This part is the top floor of a small wheeled teaching robot and carries its arm, mast and upper circuit boards. We need 1,000 a year.

Positions are in mm from the middle of the wheelbase, x rearward, y to the right:
- Six posts below, M3: (-90, ±53), (32, ±72), (122, ±72)
- Arm base, four M3: (-129, ±26), (-77, ±26). Its plugs hang down at (-90, 0) and need 20 × 28.
- Board stack, M2.5: (-39 and 10, -37 and 21)
- Mast: two M5 screws at (45, ±10), two M4 threads at (45, ±37)
- Aerials, 6.5 mm holes: (112, ±26)
- Display, 37.4 × 11.4, seen from above at (80.5, -59.5)

Leads must pass down in front of the board stack and near both its rear corners. Stay within x ±150 and y ±86.

The arm brings a moment of 1.4 N m. People lift the 5 kg robot by its mast, with up to 100 N.

Everything here is a hole pattern in one plane, so a flat laser-cut plate does the job without a fold. I choose 2 mm aluminium 5052-H32, which yields at 193 MPa.

The arm's 1.4 N m crosses the section at its plug window, where about 83 mm of width is left beside the window and the post holes: 1,400 / 55 = 25 MPa. The mast's 100 N, halfway across the 144 mm between posts and carried by a 60 mm strip, gives 3,600 / 40 = 90 MPa.

The nose is 118 mm wide and the rear 153 mm, enough to surround the posts in each place. Leads pass through a 15 × 36 mm window at x = -53 and two of 18 × 21 mm near the stack's rear corners. Window corners have a 2.5 mm radius, except the display's, which are nearly square to frame it.

The M4 threads are clinch nuts in 5.4 mm holes, since 2 mm of sheet holds too little thread. The front corners are cut off by 5.5 mm and the rear ones rounded.

CAD program (FreeCAD, mm):

```python
"""Upper deck."""

import FreeCAD as App
import Part
from FreeCAD import Vector

T = 2
CLEAR = {2: 2.2, 2.5: 2.7, 3: 3.4, 4: 4.5, 5: 5.5}
CLINCH_HOLE = {3: 4.2, 4: 5.4}
DECK_FRONT = -145
DECK_REAR = 137
DECK_NOSE = 59  # half widths
DECK_HALF = 76.5
DECK_FLARE = (-55, 23)
DECK_CHAMFER = 5.5
DECK_POSTS = [(x, s * y) for x, y in ((-90, 53), (32, 72), (122, 72)) for s in (1, -1)]
SIDE_WINDOW = (21, 51.5, 18, 21)  # x, y, length, width
FRONT_WINDOW_X = -53
FRONT_WINDOW_L = 15
UPPER_WINDOW_W = 36
PLUG_WINDOW = (20, 28)  # under the base servo's sockets
UPPER_SPARE = [(-138, 53), (-138, -53), (132, 15), (132, -15), (90, 9), (90, -9)]
SPARE_D = 2.7
BOARD_HOLES = [(x, y) for x in (39, -19) for y in (24.5, -24.5)]
STACK_AT = (-14.5, 2)
STACK_POSTS = [(STACK_AT[0] + y, STACK_AT[1] - x) for x, y in BOARD_HOLES]
DISPLAY_AT = (80.5, -59.5)
DISPLAY_WINDOW = (38, 12)
MAST_X = 45
MAST = (20, 40, 300)
MAST_CORE_Y = 10
CORNER_HOLE = 17
AERIAL_AT = (112, 26)
AERIAL_HOLE = 6.5
SERVO_SOCKET_X = 13
ARM_X = -103
ARM_POST = 26
ARM_POSTS = [(x, y) for x in (-ARM_POST, ARM_POST) for y in (-ARM_POST, ARM_POST)]
SIDES = (1, -1)


def outline(points):
    wire = Part.makePolygon([Vector(x, y, 0) for x, y in points + points[:1]])
    return Part.Face(wire)


def mirrored(points):
    """A closed outline from its half at +y."""
    return points + [(x, -y) for x, y in reversed(points)]


def holes(diameter, points):
    return [Part.makeCylinder(diameter / 2, T + 2, Vector(x, y, -1)) for x, y in points]


def window(x, y, length, width, radius):
    box = Part.makeBox(length, width, T + 2, Vector(x - length / 2, y - width / 2, -1))
    return box.makeFillet(radius, [e for e in box.Edges if e.BoundBox.ZLength > 1])


def deck_plan(front, rear, half, corner):
    return outline(mirrored([(front, DECK_NOSE - corner), (front + corner, DECK_NOSE), (DECK_FLARE[0], DECK_NOSE), (DECK_FLARE[1], half), (rear, half)]))


def deck_windows(front_width):
    x, y, length, width = SIDE_WINDOW
    return [
        window(x, y, length, width, 2.5),
        window(x, -y, length, width, 2.5),
        window(FRONT_WINDOW_X, 0, FRONT_WINDOW_L, front_width, 2.5),
    ]


deck = deck_plan(DECK_FRONT, DECK_REAR, DECK_HALF, DECK_CHAMFER).extrude(Vector(0, 0, T))
rear_corners = [e for e in deck.Edges if e.BoundBox.ZLength > T / 2 and e.CenterOfMass.x > DECK_REAR - 0.01 and abs(e.CenterOfMass.z - T / 2) < 0.01]
deck = deck.makeFillet(2, rear_corners)

cuts = deck_windows(UPPER_WINDOW_W)
cuts.append(window(*DISPLAY_AT, *DISPLAY_WINDOW, 0.5))
cuts.append(window(ARM_X + SERVO_SOCKET_X, 0, *PLUG_WINDOW, 2.5))
cuts += holes(CLEAR[3], DECK_POSTS + [(ARM_X + x, y) for x, y in ARM_POSTS])
cuts += holes(CLEAR[2.5], STACK_POSTS)
cuts += holes(CLEAR[5], [(MAST_X, s * MAST_CORE_Y) for s in SIDES])
cuts += holes(CLINCH_HOLE[4], [(MAST_X, s * (MAST[1] / 2 + CORNER_HOLE)) for s in SIDES])
cuts += holes(AERIAL_HOLE, [(AERIAL_AT[0], s * AERIAL_AT[1]) for s in SIDES])
cuts += holes(SPARE_D, UPPER_SPARE)

result = deck.cut(cuts)
Part.show(result)
```
